One of the two posts of a small lifting mast, 20 a year. A carriage runs up it on rollers. Heights are from the post's lower end, depths from its outer back.
- Two main rollers, 83.4 mm across, treads 27 to 54 mm deep, press fore and aft. They start at 50 and 350 mm and rise 1,200 mm. Total play: 0.6 mm.
- Two 35 mm side rollers press outward, their tread 8 mm from the back.
- Main roller load: 5 kN, and 10 kN if the load snags. Side roller: 2.6 kN.
- The side rollers are set with a key from the fork side, at 115 and 415 mm, 25.6 mm deep.
- Bolted on: a head bar, two M8 at 1,544 and 1,570 mm, 17 mm deep, away from the fork; an end stop, one M8 through the back at 1,655 mm, 6 mm off the middle, away from the fork; a top plate at 1,680 mm, three M4, one 4 mm deep on the middle and two 45 mm deep, 46 mm to either side.
- Foot and tie are welded on.

Rollers that press fore, aft and outward need three inside faces, which is a channel. I saw S355 channel to 1,680 mm and mill its 10 mm walls down to 8. That leaves 84 mm between the flanges, the roller plus 0.6 mm, and a true back for the side rollers. The section is then 100 x 60 mm.

The flange decides the steel. A snagged load puts 10 kN about 32 mm from the back wall. Spread over some 100 mm of flange, that is roughly 300 MPa; S235 would yield. It remains to be tested.

Two 11 mm holes in the fork-side flange admit the key. The opposite flange has two M8 threads for the head bar, and the back a 9 mm hole for the end stop. Three M4 threads in the upper end, in the middle of each wall, hold the top plate.

The part in build123d (millimetres):

```python
"""Left upright. Its lower end lies at z = 330 and its outer back on x = 0; it is open toward -x, and the fork is on its -y side."""

from build123d import *

DECK = 230
LIFT = 1200
BED = (60, 20)
BLOCK_H = 45
TROLLEY_Z = DECK + BED[1] + BLOCK_H
TROLLEY_T = 20
TROLLEY_TOP = TROLLEY_Z + TROLLEY_T
CHANNEL = (100, 60, 8)
MAST_HALF = 195
MAST_TOP = 2010
KEY_HOLE = 11
MAST_FOOT_T = 15
TOP_SCREWS = [(MAST_HALF - 4, 0), (150, -46), (150, 46)]
HEAD_BAR_Z = 1912
HEAD_BAR_SCREW = 178
HEAD_BAR_SCREW_ZS = (-38, -12)
LIMIT_SCREW_ZS = (1742, 1782)
GUARD_SCREW_Z = 1825
SIDE_BLOCK, SIDE_BLOCK_ZS, SIDE_BLOCK_Y, LIFT_STOP = (55, 16, 40), (445, 745), -6, (30, 30, 40)
SIDE_FOLLOWER = (35, 18)
PITCH = {3: 0.5, 4: 0.7, 5: 0.8, 6: 1, 8: 1.25, 10: 1.5, 12: 1.75, 16: 2}
CLEAR = {3: 3.4, 4: 4.5, 5: 5.5, 6: 6.6, 8: 9, 10: 11, 12: 13.5, 16: 17.5}
HIGH = (Align.CENTER, Align.CENTER, Align.MAX)
CUT = Mode.SUBTRACT
WAYS = {"+x": (1, 0, 0), "-x": (-1, 0, 0), "+y": (0, 1, 0), "-y": (0, -1, 0), "+z": (0, 0, 1), "-z": (0, 0, -1)}


def at(x=0, y=0, z=0, way="+z", turn=0):
    """A place whose z points the given way, turned about it."""
    return Plane((x, y, z), (0, 1, 0) if "x" in way else (1, 0, 0), WAYS[way]).location * Rot(0, 0, turn)


def both(size):
    return -size, size


LIFT_STOP_Z = SIDE_BLOCK_ZS[1] + SIDE_BLOCK[2] / 2 + LIFT + LIFT_STOP[2] / 2
SIDE_FOLLOWER_X = MAST_HALF - CHANNEL[2] - SIDE_FOLLOWER[0] / 2 - 0.1


def span(u0, u1, v0, v1, r=0, mode=Mode.ADD):
    """A rectangle between its edges."""
    with Locations(((u0 + u1) / 2, (v0 + v1) / 2)):
        if r:
            RectangleRounded(abs(u1 - u0), abs(v1 - v0), r, mode=mode)
        else:
            Rectangle(abs(u1 - u0), abs(v1 - v0), mode=mode)


def bores(places, d, depth):
    """Holes that go down the z of each place."""
    with Locations(*places):
        Cylinder(d / 2, depth, align=HIGH, mode=CUT)


def blind_taps(places, d, depth):
    """Tapped holes, drilled two pitches deeper than the thread."""
    bores(places, d, depth)
    bores(places, round(d - PITCH[d] + 0.01, 1), depth + 2 * PITCH[d])


right = False

width, flange, wall = CHANNEL
front = -1 if right else 1
with BuildPart() as channel:
    with BuildSketch(Plane.XY.offset(TROLLEY_TOP + MAST_FOOT_T)):
        span(-flange, 0, *both(width / 2))
        span(-flange, -wall, *both(width / 2 - wall), mode=CUT)
    extrude(amount=MAST_TOP - TROLLEY_TOP - MAST_FOOT_T)
    blind_taps([at(x - MAST_HALF, y, MAST_TOP) for x, y in TOP_SCREWS], 4, 11)
    bores([at(HEAD_BAR_SCREW - MAST_HALF, front * width / 2, HEAD_BAR_Z + z, "-y" if right else "+y") for z in HEAD_BAR_SCREW_ZS], 8, wall)
    bores([at(0, -front * SIDE_BLOCK_Y, LIFT_STOP_Z, "+x")], CLEAR[8], wall)
    bores([at(SIDE_FOLLOWER_X - MAST_HALF, -front * width / 2, z, "+y" if right else "-y") for z in SIDE_BLOCK_ZS], KEY_HOLE, wall)
    if right:
        bores([at(0, 0, z, "+x") for z in LIMIT_SCREW_ZS], 5, wall)
        bores([at(0, 0, GUARD_SCREW_Z, "+x")], 6, wall)

result = channel.part
```
